- Four soft keys for a lamp control that lies on a desk, passing finger pressure to switches on a circuit board.
- Datum: the board's top face, z up.
- Switches: four in a row, 9 mm apart, tops at z = 1.9, travel 0.2 mm.
- Case above: its inner face is at z = 5.4 and it is 2 mm thick, with a 6.4 mm hole over each switch.
- Board: 64 × 15 mm, lying loose on ribs. Nothing else holds it down, so this part must.
- Snap hooks beside the board leave 15.4 mm of width.
- Keys must not rattle, or press a switch when untouched.
- Dry rooms; 200,000 a year.

One pressed silicone part replaces four loose keys and also holds the board. Its base is a tray, 36 × 14 mm, turned open side down, with a skirt 1.2 mm thick. The skirt is 0.3 mm taller than the space between board and case, so closing the case squeezes it and presses the board onto its ribs.

The top of the tray is a 1 mm web that lets each key sink and return. The keys are 6 mm across, with 0.2 mm of play all round in their holes, and stand 1.2 mm above the case. Their top edges are rounded.

Under each key a plunger about 3 mm across ends at z = 2.2, which is 0.3 mm above the switch. An untouched key therefore never presses it, and a full press takes 0.3 + 0.2 = 0.5 mm.

The model, in CadQuery:

```python
"""Keypad."""

import cadquery as cq

DRAFT = 1
WALL = 2
BOARD_T = 1
CASE_HALF = 6
PCB_Z = 3.6
KEYS = 4
KEY_PITCH = 9
KEY_R = 3
KEY_GAP = 0.3
SWITCH_H = 1.9
KEYPAD, KEYPAD_WEB, KEYPAD_SQUEEZE = (36, 14), 1, 0.3
KEYPAD_H = 2 * CASE_HALF - WALL - PCB_Z - BOARD_T
KEY_SPOTS = [(KEY_PITCH * (k - (KEYS - 1) / 2), 0) for k in range(KEYS)]


def skirt(inset, depth):
    outline = (
        cq.Sketch()
        .rect(KEYPAD[0] - 2 * inset, KEYPAD[1] - 2 * inset)
        .vertices()
        .fillet(2 - inset)
    )
    return (
        cq.Workplane("XY", origin=(0, 0, -KEYPAD_SQUEEZE))  # the skirt presses the board onto its ribs
        .placeSketch(outline)
        .extrude(depth + KEYPAD_SQUEEZE, taper=DRAFT)
    )


def cones(r1, r2, height, z):
    cone = cq.Solid.makeCone(r1, r2, height)
    return (
        cq.Workplane("XY", origin=(0, 0, z))
        .pushPoints(KEY_SPOTS)
        .eachpoint(lambda loc: cone.moved(loc), useLocalCoordinates=True)
    )


STEM_H = KEYPAD_H - SWITCH_H - KEY_GAP

keypad = (
    skirt(0, KEYPAD_H)
    .cut(skirt(1.2, KEYPAD_H - KEYPAD_WEB))
    .union(cones(KEY_R, KEY_R - 0.1, WALL + 1.2, KEYPAD_H))
    .union(cones(1.4, 1.5, STEM_H, KEYPAD_H - STEM_H))
    .faces(">Z")
    .edges()
    .fillet(0.8)
)

result = keypad
```
